This cover closes the cable bay in the right shoulder cheek of a robot arm that works among grinding sparks and knocks. With the shoulder axis as origin, x to the rear and z up, the cheek's rim lies 111 mm from the arm's middle plane; its outline is an 82.9 mm radius about the axis, running down and back in straight flanks to a foot at z = −165 between x = −7 and 144, with an upright rear edge up to z = −97 and a 14 mm chamfer at the lower rear corner. M4 threads lie at (42.2, 65), (−36.4, 68.4), (−77.5, 1.4), (−54, −64), (0, −160), (135, −155), (138, −96) and (91.5, −8). A gasket takes 0.4 mm, cables reach out to 106 mm, the outer face must match the opposite side at 125 mm, and 300 are needed a year.

Sparks and knocks call for metal, and 300 a year suit a sand casting in A356: a shallow tray with a 3.5 mm wall, painted.

The tray starts at 111.4 mm, on the squeezed gasket, and ends at the required 125 mm. Its inner face at 121.5 mm is far clear of the cables. The mould parts 3 mm below the outer face, and the sides have draft both ways from there. Only the rim, screw seats and holes are machined.

Each of the eight screws has its own boss. The heads sit at 120.5 mm in notches that are open to the edge, so a 4 mm head stays 0.5 mm below the surface. Dust can fall out of the three notches that open downward, at (−54, −64), (0, −160) and (135, −155); in the other five it gathers round the head, and must be brushed or sucked out before the key goes in.

The model, in build123d:

```python
"""Right shoulder cover."""

import math
from functools import cache
from types import SimpleNamespace as Sizes
from build123d import *

COVER_WALL = 3.5
COVER_RELIEF = 1
STOCK = 2  # on machined faces
DRAFT, POCKET_DRAFT, BOSS_DRAFT = 1, 1.5, 2
EDGE = 3  # from the outer face to the parting line; the round on the outer edge is 0.1 less
GASKET_GAP = 0.4
FAR = 400  # a cutter comes from outside the piece
CLEAR = {2.5: 2.9, 3: 3.4, 4: 4.5, 5: 5.5, 6: 6.6, 8: 9}
SPOT_FACE = {2.5: 5, 3: 6.5, 4: 8, 5: 10, 6: 11}
TABLE_HALF = 74
CHEEK_R, CHEEK_LEAN, CHEEK_LOW, CHEEK_REAR, CHEEK_CHAMFER = 83.5, 27.5, -166, 144.5, 14
CHEEK_IN, CHEEK_RIM, SHOULDER_HALF = TABLE_HALF, 111, 125
CHEEK_SCREW_R, CHEEK_SCREW_ANGLES = 77.5, (57, 118, 179)
CHEEK_SCREWS_LOW = [(-54, -64), (0, -160), (135, -155), (138, -96), (91.5, -8)]


def sin(angle):
    return math.sin(math.radians(angle))


def cos(angle):
    return math.cos(math.radians(angle))


def tan(angle):
    return math.tan(math.radians(angle))


def polar(radius, angle, centre=(0, 0)):
    return centre[0] + radius * cos(angle), centre[1] + radius * sin(angle)


class View:
    """A side of a piece: spots (u, v) lie in it, and levels count from the origin toward the eye."""

    def __init__(self, u, v, eye, origin=(0, 0, 0)):
        self.u, self.v, self.eye, self.origin = Vector(u), Vector(v), Vector(eye), Vector(origin)
        self.hand = round(self.eye.cross(self.u).dot(self.v))

    def point(self, level, spot=(0, 0)):
        return self.origin + self.u * spot[0] + self.v * spot[1] + self.eye * level

    def plane(self, level, spot=(0, 0), turn=0):
        return Plane(self.point(level, spot), x_dir=self.u * cos(turn) + self.v * sin(turn), z_dir=self.eye)

    def at(self, level, spot=(0, 0), turn=0):
        return Location(self.plane(level, spot, turn))

    def about(self, origin):
        return View(self.u, self.v, self.eye, self.origin + origin)

    def behind(self):
        return View(self.u, self.v, -self.eye, self.origin)

    def turned(self, angle=0):
        """The right-handed view whose spots are the x and y of a piece placed with this turn."""
        u = self.u * cos(angle) + self.v * sin(angle)
        return View(u, self.eye.cross(u), self.eye, self.origin)

    def facing(self, near, far):
        """The view in which level near lies above level far, and both levels in it."""
        return (self, near, far) if near > far else (self.behind(), -near, -far)


LEFT = View((1, 0, 0), (0, 0, 1), (0, -1, 0))
RIGHT = LEFT.behind()


def round_end(r, first, last, centre=(0, 0)):
    """Two corners whose fillets make one arc about centre."""
    quarter = (last - first) / 4
    return [(*polar(r / cos(quarter), first + k * quarter, centre), r) for k in (1, 3)]


def long_hole(a, b, wide):
    angle = math.degrees(math.atan2(b[1] - a[1], b[0] - a[0]))
    return round_end(wide / 2, angle - 90, angle + 90, b) + round_end(wide / 2, angle + 90, angle + 270, a)


def legs(outline):
    """For each corner: its point, radius, the ways to both neighbours, and half the angle between them."""
    for before, (u, v, r), after in zip(outline[-1:] + outline[:-1], outline, outline[1:] + outline[:1]):
        point = Vector(u, v)
        back, on = (Vector(*before[:2]) - point).normalized(), (Vector(*after[:2]) - point).normalized()
        yield point, r, back, on, back.get_angle(on) / 2


def inset(outline, by, least=1):
    moved = []
    for point, r, back, on, half in legs(outline):
        convex = 1 if on.cross(back).Z > 0 else -1
        point += (back + on).normalized() * (convex * by / sin(half))
        moved.append((point.X, point.Y, max(r - convex * by, least)))
    return moved


def arcs(outline):
    """Start, middle and end of each corner's fillet."""
    return [(p + back * (r / tan(half)), p + (back + on).normalized() * (r / sin(half) - r), p + on * (r / tan(half))) for p, r, back, on, half in legs(outline)]


def sketch(outline, hand=1):
    fillets = arcs([(u, hand * v, r) for u, v, r in outline[::hand]])
    with BuildSketch() as shape:
        with BuildLine():
            for (start, middle, end), following in zip(fillets, fillets[1:] + fillets[:1]):
                if (end - start).length > 1e-6:
                    ThreePointArc(start, middle, end)
                if (following[0] - end).length > 1e-6:
                    Line(end, following[0])
        make_face()
    return shape.sketch


def block(view, outline, base, tip, draft=DRAFT, edge=0):
    """An outline extruded from level base to level tip, with draft and a round on its far edges."""
    view, tip, base = view.facing(tip, base)
    with BuildPart() as body:
        extrude(sketch(outline, view.hand), amount=tip - base, taper=draft)
        if edge:
            fillet(body.faces().sort_by(Axis.Z)[-1].edges(), edge)
    return view.at(base) * body.part


def bosses(view, spots, d, base, tip, draft=BOSS_DRAFT, edge=0):
    """Round bosses that are d across at their tips."""
    view, tip, base = view.facing(tip, base)
    with BuildPart() as boss:
        if draft:
            Cone(d / 2 + (tip - base) * tan(draft), d / 2, tip - base, align=UP)
        else:
            Cylinder(d / 2, tip - base, align=UP)
        if edge:
            fillet(boss.faces().sort_by(Axis.Z)[-1].edges(), edge)
    return [view.at(base, spot) * boss.part for spot in spots]


def turned(section):
    """A section of (radius, z) points, revolved about z."""
    with BuildPart() as body:
        with BuildSketch(Plane.XZ):
            Polygon(*section, align=None)
        revolve(axis=Axis.Z)
    return body.part


def hollow(room, *standing):
    """A cast pocket: the room, less the bosses and ribs that stand in it."""
    with BuildPart() as pocket:
        add(room)
        for solids in standing:
            add(solids, mode=Mode.SUBTRACT)
    return pocket.part


UP = (Align.CENTER, Align.CENTER, Align.MIN)
FEATURES = []


def feature(kind, view, start, end, **sizes):
    view, start, end = view.facing(start, end)
    FEATURES.append(Sizes(kind=kind, view=view, start=start, end=end, **sizes))
    return view, start, end


def cut_round(view, spots, section):
    cutter = turned(section)
    add([view.at(0, spot) * cutter for spot in spots], mode=Mode.SUBTRACT)


def face(view, start, end):
    view, start, end = feature("face", view, start, end)
    split(bisect_by=view.plane(end), keep=Keep.BOTTOM)


def pocket(view, outline, start, end):
    view, start, end = feature("pocket", view, start, end, outline=outline)
    add(block(view, outline, end, FAR, 0), mode=Mode.SUBTRACT)


def holes(view, spots, d, start, end, kind="drill", point_angle=140):
    """kind: "drill", "ream" (H7) or "flat" (a spot face or counterbore)."""
    view, start, end = feature(kind, view, start, end, d=d, spots=spots)
    drill, drilled = (round(d - 0.2, 1), end - 1) if kind == "ream" else (d, end)
    point = 0 if kind == "flat" else drill / 2 / tan(point_angle / 2)
    step = [(drill / 2, drilled), (drill / 2, end)] if kind == "ream" else []
    cut_round(view, spots, [(0, drilled - point), *step, (d / 2, end), (d / 2, FAR), (0, FAR)])


def cover_casting(view, outline, spots, size, rim, top):
    """A shallow tray, parted at its plate, with a boss for each rim screw."""
    open_end, floor = rim + GASKET_GAP - STOCK, top - COVER_WALL
    with BuildPart() as cover:
        add(block(view, outline, top - EDGE, open_end))
        add(block(view, outline, top - EDGE, top, edge=EDGE - 0.1))
        room = block(view, inset(outline, COVER_WALL + (floor - open_end) * tan(DRAFT), 3), open_end - 1, floor, POCKET_DRAFT, 2)
        add(hollow(room, bosses(view, spots, SPOT_FACE[size] + 5, floor + 1, open_end - 2)), mode=Mode.SUBTRACT)
    return cover.part


def outward(outline, spot):
    """The way from a rim screw to the nearest edge."""
    edge = sketch(outline).face().outer_wire().distance_to_with_closest_points(Vector(*spot))[1]
    return (edge - Vector(*spot)).normalized()


def screw_notch(outline, spot, size):
    """The screw heads lie in notches that are open to the edge."""
    way = outward(outline, spot)
    return long_hole(spot, (spot[0] + 8 * way.X, spot[1] + 8 * way.Y), SPOT_FACE[size] + 0.5)


def cover_seat(top, size):
    return top - size - 0.5


def machined_cover(view, outline, spots, size, rim, top, relief=None):
    """relief, an outline to mill out inside, is left out on this cover."""
    seat = cover_seat(top, size)
    with BuildPart() as cover:
        add(cover_casting(view, outline, spots, size, rim, top))
        face(view, rim - STOCK, rim + GASKET_GAP)
        if relief:
            pocket(view, relief, top - COVER_WALL, top - COVER_WALL + COVER_RELIEF)
        for spot in spots:
            pocket(view, screw_notch(outline, spot, size), top, seat)
        holes(view, spots, CLEAR[size], seat, rim - 1)
    return cover.part


def on_cheek_edge(way, u=None, v=None):
    """A point of the cheek's leaning rear (1) or front (-1) edge."""
    return (u, (way * CHEEK_R - u * cos(CHEEK_LEAN)) / sin(CHEEK_LEAN)) if v is None else ((way * CHEEK_R - v * sin(CHEEK_LEAN)) / cos(CHEEK_LEAN), v)


CHEEK = [*round_end(CHEEK_R, CHEEK_LEAN, CHEEK_LEAN + 180), (*on_cheek_edge(-1, v=CHEEK_LOW), 12), (CHEEK_REAR - CHEEK_CHAMFER, CHEEK_LOW, 8), (CHEEK_REAR, CHEEK_LOW + CHEEK_CHAMFER, 8), (*on_cheek_edge(1, u=CHEEK_REAR), 12)]
CHEEK_TOP = inset(CHEEK, (CHEEK_RIM - CHEEK_IN) * tan(DRAFT))
CHEEK_SCREWS = [polar(CHEEK_SCREW_R, angle) for angle in CHEEK_SCREW_ANGLES] + CHEEK_SCREWS_LOW


@cache
def make_right_shoulder_cover():
    return machined_cover(RIGHT, CHEEK_TOP, CHEEK_SCREWS, 4, CHEEK_RIM, SHOULDER_HALF)


result = make_right_shoulder_cover()
```
